A sliding bar under a desk riser's top carries, at each end, a leg that swings and a roller that turns. This part holds both on the bar. All distances are outwards from the bar's end face, unless marked as depth.

- In the bar: a bore 12 mm across and 12 mm deep, ending in a 118° cone; then M10 thread from 16 to 33 mm deep.
- Leg with plastic bushes, 12.2 mm bore: from 0.3 to 22.3 mm.
- Roller, 12.2 mm bore: from 22.6 to 38.6 mm. Round the bore its outer side has a recess, 17.2 mm across and 4 mm deep.
- A steel guide, fitted after this part, passes at 39.8 mm.
- Both must turn freely once the part is tight.
- Load: 1,250 N from the leg, at 11.3 mm.
- It is fitted from outside, 40,000 times a year.

I make this a shoulder screw, so that tightening it can't pinch the leg or roller. The 11.9 mm shank is 46.9 mm long. It stands 12 mm deep in the bar and stops on the cone there, which leaves its head 0.3 mm clear of the roller.

The shank, not the thread, takes the bending. At the bar's face 1,250 N × 11.3 mm = 14 N m, on a modulus of 165 mm³, gives 85 MPa. Low-carbon C10C, hardened by the forming, is strong enough.

The head is 16 mm across and 3.5 mm high, so it sinks into the roller's recess and clears the guide by 1.4 mm. A 6 mm hexagon socket lets a key in from outside. Behind the shank a 9 mm neck runs out to 14 mm of M10 thread, of which 13 mm engage.

The blank is round and steps down from head to tip, which suits cold heading from wire and thread rolling. At 40,000 a year that wastes far less steel than turning.

The part in CadQuery (millimetres):

```python
"""Axle. The origin is under its head, 34.9 mm outwards from the bar's end face; z points outwards."""

import cadquery as cq
from math import cos, radians, tan

LEG = 20
INNER_Y = 92
FLANGE_T = 1
JOURNAL = 11.9
END_PLAY = 0.3
CHAMFER = 0.5
ROLLER_W = 16
AXLE_HEAD_D, AXLE_HEAD_T, AXLE_RECESS, AXLE_KEY, AXLE_SOCKET = 16, 3.5, 4, 6, 4
AXLE_THREAD, AXLE_THREAD_L, AXLE_NECK_D, AXLE_NECK_L = 10, 14, 9, 3
BAR_SEAT_L = 12
DRILL_CONE = 31
BAR_END = INNER_Y - LEG / 2 - FLANGE_T - END_PLAY
ROLLER_Y = INNER_Y + LEG / 2 + FLANGE_T + END_PLAY
AXLE_Y = ROLLER_Y + ROLLER_W - AXLE_RECESS + END_PLAY
AXLE_SHANK = AXLE_Y - BAR_END + BAR_SEAT_L
AXLE_L = AXLE_SHANK + AXLE_NECK_L + AXLE_THREAD_L


def axle_outline(thread_d):
    """Half of the axle's section, as radius and height."""
    head, shank, neck, tip = AXLE_HEAD_D / 2, JOURNAL / 2, AXLE_NECK_D / 2, thread_d / 2
    thread = [(0, -AXLE_L), (tip - CHAMFER, -AXLE_L), (tip, CHAMFER - AXLE_L), (tip, AXLE_THREAD_L - AXLE_L), (neck, AXLE_THREAD_L + CHAMFER - AXLE_L)]
    shoulder = [(neck, -AXLE_SHANK - (shank - neck) * tan(radians(DRILL_CONE))), (shank, -AXLE_SHANK)]
    return [*thread, *shoulder, (shank, 0), (head, 0), (head, AXLE_HEAD_T - CHAMFER), (head - CHAMFER, AXLE_HEAD_T), (0, AXLE_HEAD_T)]


axle = (
    cq.Workplane("XZ")
    .polyline(axle_outline(AXLE_THREAD))
    .close()
    .revolve(360, (0, 0, 0), (0, 1, 0))
)
socket = (
    cq.Workplane("XY", origin=(0, 0, AXLE_HEAD_T))
    .polygon(6, AXLE_KEY / cos(radians(30)))
    .extrude(-AXLE_SOCKET)
)

result = axle.cut(socket)
```
